The cutter deck of a slope mower hangs from four links. At each rear link, a pair of these parts forms the fork that holds the link's lower pin. All sizes are from the pin's axis.

- Deck: 3 mm mild steel sheet, level, 49 mm below.
- Link: 17 mm wide over its bush, with an end of 17 mm radius. It swings 14° either side of upright, in the plane of the part.
- The two parts of a fork face each other 18 mm apart.
- Pin: 15.94 mm in diameter, with 31 mm between head and circlip.
- Load: 1,400 N along the link, shared by the pair. This is a 2 g bump with two of the four links carrying the deck.
- Needed: 1,200 a year. Exposed to wet clippings.

Each lug takes 700 N, little for steel, so sheet and weld set the shape more than stress does. It is a laser-cut S235 plate, 6 mm thick. Two of them with the 18 mm gap make 30 mm, which leaves the pin 1 mm of end play.

The eye has the link's own 17 mm radius. Beside the hole the stress is 700 / (17.8 × 6) = 7 MPa.

The sides spread to a foot 56 mm long. When the link leans 14°, its sideways pull at 49 mm height tries to tip the lug, and the long foot spreads that over the thin deck.

The 16.2 mm hole is laser-cut with the outline and leaves the pin 0.26 mm of play. Both lugs are welded while clamped on a 16 mm dummy pin, with an 18 mm spacer between them, since weld shrinkage would otherwise leave the pin tight. The dummy pin stays in until the weld is cold.

The part in build123d (millimetres):

```python
"""Rear deck lug."""

import math
from build123d import *

REAR_SHIFT = (745, 27)  # from the front link's lower pin to the rear link's: rearward and up
CRANK_T = 6
EYE_R = 17
PIN_HOLE = 16.2
DECK_EYE = (178, 292)
DECK_Z = 270


def runs(circles):
    """The straights of a band laid anticlockwise round (x, y, r): start, end and heading. r < 0 is hollow, r = 0 a corner."""
    circles, out = [(*c, 0)[:3] for c in circles], []
    for (x0, y0, r0), (x1, y1, r1) in zip(circles, circles[1:] + circles[:1]):
        a = math.atan2(y1 - y0, x1 - x0) + math.asin((r0 - r1) / math.hypot(x1 - x0, y1 - y0))
        out.append(((x0 + r0 * math.sin(a), y0 - r0 * math.cos(a)), (x1 + r1 * math.sin(a), y1 - r1 * math.cos(a)), a))
    return out


def wrap(*circles):
    """The face inside such a band."""
    straights, edges = runs(circles), []
    for (start, end, a), (following, _, _) in zip(straights, straights[1:] + straights[:1]):
        edges.append(Edge.make_line(start, end))
        if math.dist(end, following) > 1e-6:
            edges.append(Edge.make_tangent_arc(end, (math.cos(a), math.sin(a)), following))
    return Face(Wire(edges))


def plate(outline, t, holes=()):
    """A flat piece about z = 0, with holes (x, y, diameter)."""
    with BuildPart() as piece:
        extrude(outline, amount=t / 2, both=True)
        for x, y, d in holes:
            with Locations((x, y)):
                Hole(d / 2)
    return piece.part


height = DECK_EYE[1] + REAR_SHIFT[1] - DECK_Z

result = plate(wrap((0, 0, EYE_R), (-28, -height), (28, -height)), CRANK_T, [(0, 0, PIN_HOLE)])
```
